This screw fastens a centrifuge rotor to its motor shaft, and the lid snaps onto its upper end. Heights are from the hub's top face, where the screw bears.

- Shaft: M6 x 1 thread, starting at -6.5 and 12 mm deep.
- Hub: top face Ø21 with a Ø10 hole; from -1.5 down, a Ø8 bore that should centre the screw.
- Tightened to 3 N m with a 16 mm socket.
- Lid latch: three hard Ø2.5 balls, sprung inward on a 45° cone that opens upward. With the lid seated, their centres are at height 8.95, radius 3. They must spread as the lid is pressed down, then catch. Height errors of 0.25 mm must not leave the lid loose.
- The balls' cage has a Ø4.6 socket, full width up to 12. The latch's housing comes down to 4.5.
- 80 N pull on the lid. 1,000 a year.

Hard balls bear on the upper end, so the screw is 17-4PH, turned from 16 mm hexagon bar and aged. The bar gives the socket's flats for nothing.

Tightening gives about 3 / (0.2 x 0.006) = 2,500 N. In the thread relief, Ø4.5, that is 157 MPa, far below yield. The thread runs to -15, so 8.5 mm engage. A Ø7.95 pilot, 4.5 mm long, enters the hub's bore by 3 mm. The head is 4 mm high, half a millimetre under the housing.

The stud is Ø4.5, a slip fit in the socket. Its nose slopes at 25° to the axis and spreads the balls gently. Once past the head, they close on a neck that tapers by 8° a side, from Ø3.7 down to Ø3.1. The taper lets them grip at slightly different heights. They reach 0.5 mm under the head. Its back is at 32°, 13° closer to upright than the balls' cone, so it is friction that wedges them tighter when the lid lifts. That takes a coefficient above tan 6.5° = 0.11 at both faces. Clean, dry steel gives more, but grease may not, and then the balls can slip out: keep it off the stud and the balls.

The model, in CadQuery:

```python
"""Tie-down screw."""

import cadquery as cq
from math import cos, radians, tan

BREAK = 0.3
ROUND = 0.5
PLAY, RELIEF_DEPTH = 0.1, 0.75  # on the diameter of a slip fit; of a thread relief, in pitches
COLLAR_TOP = 54
FLOOR_Z = 22
HEAD_H = 7.5
SHAFT_D = 8
HEAD_TOP = FLOOR_Z + HEAD_H
DISH_DEPTH = 11
BUSH_CONE = 45
BALL_D = 2.5
BALL_Z = -4.8
BALL_REST, BALL_LOCKED = 2.75, 3  # radius of the balls' centres off the stud, and on it, where they hold the cage off its ledge
TIE_THREAD, TIE_PITCH, TIE_L, TIE_RELIEF, TIE_AF, TIE_H, TIE_BEVEL, PILOT_L = 6, 1, 15, 2, 16, 4, 1, 4.5
STUD_D, STUD_LAND, STUD_TIP_D, STUD_NOSE, NECK_BELOW, COVE_R = 4.5, 0.2, 3, 25, 1.9, 0.5
STUD_TAPER, NECK_ABOVE = 8, 0.3  # the balls grip a tapered neck, which takes up errors in height and lets go easily
STUD_BACK = 32  # a little closer to upright than the bush's cone, so the balls lock under the head by friction if the lid lifts


def slope(angle):
    return tan(radians(angle))


def section(corners):
    """A half section from its corners: (radius, z), or (radius, z, fillet)."""
    points = [c[:2] for c in corners]
    sketch = cq.Sketch().polygon([*points, points[0]])
    for r, z, radius in (c for c in corners if len(c) == 3):
        sketch = sketch.vertices(cq.selectors.NearestToPointSelector((r, z, 0))).fillet(radius).reset()
    return sketch


BALL_R = BALL_D / 2
TIE_ROOT_R, PILOT_R, TIE_CORNER_R = TIE_THREAD / 2 - RELIEF_DEPTH * TIE_PITCH, (SHAFT_D - PLAY / 2) / 2, TIE_AF / 2 / cos(radians(30)) + BREAK
TIE_SHANK = [(TIE_ROOT_R, -TIE_L), (TIE_THREAD / 2, RELIEF_DEPTH * TIE_PITCH - TIE_L), (TIE_THREAD / 2, -PILOT_L - TIE_RELIEF),
             (TIE_ROOT_R, -PILOT_L - TIE_RELIEF), (TIE_ROOT_R, -PILOT_L),
             (PILOT_R - BREAK, -PILOT_L), (PILOT_R, BREAK - PILOT_L), (PILOT_R, 0), (TIE_CORNER_R, 0)]
TIE_HEAD = [(TIE_CORNER_R, TIE_H - TIE_BEVEL), (TIE_AF / 2 - BREAK, TIE_H), (STUD_D / 2, TIE_H, ROUND)]
LOCK_Z = COLLAR_TOP - DISH_DEPTH - HEAD_TOP + BALL_Z + (BALL_LOCKED - BALL_REST) / slope(BUSH_CONE)  # of the balls, with the lid on the collar
CATCH_R, CATCH_Z = BALL_LOCKED + NECK_ABOVE * slope(STUD_TAPER), LOCK_Z + NECK_ABOVE  # of the balls, where they meet the head's back
TAPER_APEX, BACK_APEX = (CATCH_Z - (CATCH_R - BALL_R / cos(radians(angle))) / slope(angle) for angle in (STUD_TAPER, STUD_BACK))
COVE_Z = (BACK_APEX * slope(STUD_BACK) - TAPER_APEX * slope(STUD_TAPER)) / (slope(STUD_BACK) - slope(STUD_TAPER))
GROOVE_Z, STUD_Z = LOCK_Z - NECK_BELOW, BACK_APEX + STUD_D / 2 / slope(STUD_BACK)
STUD_TOP = STUD_Z + STUD_LAND + (STUD_D - STUD_TIP_D) / 2 / slope(STUD_NOSE)
STUD_GROOVE = [(STUD_D / 2, GROOVE_Z), *[((z - TAPER_APEX) * slope(STUD_TAPER), z, COVE_R) for z in (GROOVE_Z, COVE_Z)], (STUD_D / 2, STUD_Z)]
STUD_HEAD = [(STUD_D / 2, STUD_Z + STUD_LAND), (STUD_TIP_D / 2, STUD_TOP, ROUND), (0, STUD_TOP)]

hexagon = cq.Workplane("XY").polygon(6, TIE_AF / cos(radians(30))).extrude(2 * TIE_L, both=True)
screw = (
    cq.Workplane("XZ")
    .placeSketch(section([(0, -TIE_L), *TIE_SHANK, *TIE_HEAD, *STUD_GROOVE, *STUD_HEAD]))
    .revolve(360, (0, 0, 0), (0, 1, 0))
    .intersect(hexagon)
)

result = screw
```
